A hand-turned air valve needs something to keep its plug from rising out of the body. The plug goes in from above, and its tail comes out below.

Measured down from the body's underside, the tail has a groove 4.4 mm in diameter, from 0 to 1.5 mm. Below the groove the tail is 5.3 mm across. The hole in the body is 5.5 mm, with a flat ring round it out to 6.4 mm; from there to 10.4 mm the underside falls back by 0.1 mm. If the valve's seal leaks, 120 kPa on the plug's 18 mm² shoulder lifts it with about 2 N, and the wearer may tug at the knob. The plug turns 90° and must not bind. The part is fitted from the side, by hand and without tools. It is worn next to clothing and sweat, so it must not rust. Quantity: 100,000 a year.

An open ring pushed in from the side does this with one part. Acetal is springy and slides well on the body as the plug turns, and it can't rust. It is a flat injection moulding that needs no slides.

The bore is 4.5 mm, so the ring runs free in the 4.4 mm groove. It is 1.2 mm thick in a 1.5 mm groove, which leaves 0.3 mm of play. The mouth narrows to 3.7 mm, 0.7 mm less than the groove, so the ring must spring open to go on or come off. The mouth flares to about 4.7 mm at the rim to guide it on.

At 8 mm outside, it covers the flat ring round the 5.5 mm hole, except at its mouth, and bears on it. It overlaps the tail by about 0.4 mm a side, ample for 2 N.

CAD program (FreeCAD, mm):

```python
"""Valve clip. Pushed into the plug's groove from the side. z = 0 is the groove's lower end, 1.5 mm below the body's underside; z points up toward the body."""

import FreeCAD as App
import Part
from FreeCAD import Vector

FIT = 0.1
PLUG_D = 5.4
GROOVE_D = 4.4
CLIP_D = 8
CLIP_T = 1.2
CLIP_MOUTH = 3.7

clip = Part.makeCylinder(CLIP_D / 2, CLIP_T)
clip = clip.cut(Part.makeCylinder(GROOVE_D / 2 + FIT / 2, CLIP_T))

# The mouth runs out well past the rim
points = [
    Vector(0, -CLIP_MOUTH / 2, 0),
    Vector(GROOVE_D / 2, -CLIP_MOUTH / 2, 0),
    Vector(CLIP_D / 2, -PLUG_D / 2, 0),
    Vector(CLIP_D, -PLUG_D / 2, 0),
    Vector(CLIP_D, PLUG_D / 2, 0),
    Vector(CLIP_D / 2, PLUG_D / 2, 0),
    Vector(GROOVE_D / 2, CLIP_MOUTH / 2, 0),
    Vector(0, CLIP_MOUTH / 2, 0),
]
mouth = Part.Face(Part.makePolygon(points + [points[0]])).extrude(Vector(0, 0, CLIP_T))
clip = clip.cut(mouth).removeSplitter()

result = clip
Part.show(result)
```
